- Scale plate of a liquid-filled press gauge, read through a window.
- Datum: pointer axis at (0, 0); angles anticlockwise from +x.
- True zero is at 225°, and 156 metric tons lies 270° clockwise of it. The pointer rests on a stop at 221° and reaches to radius 38.
- Two scales in steps of 2: metric tons to 156 and US tons (0.9072 metric) to 170.
- A 2.15 mm spindle passes through the middle.
- Mounting: two M2 screws at (±6.5, -40). A third M2 screw at (-14.5, -36) holds the pointer's stop.
- The case is 98.8 mm inside; the window opening is 94.5 mm.
- Several versions with other scales share 20,000 a year.

Because the scale changes from version to version, nothing on the dial should need its own tool. A laser engraves and cuts it from 0.8 mm aluminium. It is painted black, and the marks, sunk 0.3 mm, are filled white.

The diameter of 97.4 mm leaves 0.7 mm to the case all round and hides the edge 1.45 mm behind the window's rim.

The scales stand back to back on arcs of radius 32.6 and 34 mm. Metric marks point inwards and US marks outwards, so one pointer serves both. Two metric tons take 3.46°, or 2 mm on the arc. Every tenth ton has a longer, bolder mark.

The zero marks stand at 221°, where the pointer rests. A 2-ton mark would fall within 1° of them, so the next mark is 4. All three screw holes lie in the gap between the scale ends. Numerals are still to be added.

The model, in FreeCAD:

```python
"""Dial."""

import FreeCAD as App
import Part
from FreeCAD import Vector

M2_HOLE = 2.2
SCREW_X, DIAL_SCREW_Y = 6.5, -40
DIAL_D, DIAL_T, DIAL_HOLE, ENGRAVE = 97.4, 0.8, 6.5, 0.3
TRUE_ZERO_A, SPAN_A, REST_A, FULL_TONS, US_TON = 225, 270, 221, 156, 0.9072
SCALES = [  # last tick, metric tons a unit, radius of arc, of short ticks, of long ticks, width of long ticks
    (FULL_TONS, 1, 32.6, 29, 27.5, 1.05),
    (170, US_TON, 34, 37.6, 39.2, 0.75)]
TICK_W = 0.45
STOP_SCREW = Vector(-14.5, -36, 0)
DIAL_SCREWS = [Vector(x, DIAL_SCREW_Y, 0) for x in (-SCREW_X, SCREW_X)]
Z = Vector(0, 0, 1)
FLOOR = Vector(0, 0, DIAL_T - ENGRAVE)  # of the engraving


def ticks():
    """Angle, inner and outer radius, and width of each tick; the zero marks stand where the stop holds the pointer."""
    for last, unit, arc, short, long, bold in SCALES:
        for tons in (0, *range(4, last + 1, 2)):
            angle = min(REST_A, TRUE_ZERO_A - SPAN_A * tons * unit / FULL_TONS)
            end, width = (short, TICK_W) if tons % 10 else (long, bold)
            yield angle, *sorted((arc, end)), width


def tick(angle, inner, outer, width):
    """Cutter for one tick, standing proud of the dial."""
    box = Part.makeBox(outer - inner, width, DIAL_T, FLOOR + Vector(inner, -width / 2, 0))
    return box.rotated(Vector(0, 0, 0), Z, angle)


def arc_slot(radius):
    """Cutter for the round-ended arc of a scale, standing proud of the dial."""
    r = TICK_W / 2
    start_a = TRUE_ZERO_A - SPAN_A
    start, end = [FLOOR + App.Rotation(Z, a).multVec(Vector(radius, 0, 0)) for a in (start_a, REST_A)]
    wire = Part.Wire([
        Part.makeCircle(radius + r, FLOOR, Z, start_a, REST_A),
        Part.makeCircle(r, end, Z, REST_A, REST_A + 90),
        Part.makeCircle(r, end, Z, REST_A + 90, REST_A + 180),
        Part.makeCircle(radius - r, FLOOR, Z, start_a, REST_A),
        Part.makeCircle(r, start, Z, start_a + 180, start_a + 270),
        Part.makeCircle(r, start, Z, start_a + 270, start_a + 360)])
    return Part.Face(wire).extrude(Vector(0, 0, DIAL_T))


dial = Part.makeCylinder(DIAL_D / 2, DIAL_T)
dial = dial.cut(Part.makeCylinder(DIAL_HOLE / 2, DIAL_T))
for screw in (*DIAL_SCREWS, STOP_SCREW):
    dial = dial.cut(Part.makeCylinder(M2_HOLE / 2, DIAL_T, screw))

slots = [arc_slot(arc) for _, _, arc, *_ in SCALES]
engraving = slots[0].multiFuse(slots[1:] + [tick(*t) for t in ticks()])
dial = dial.cut(engraving).removeSplitter()

result = dial
Part.show(result)
```
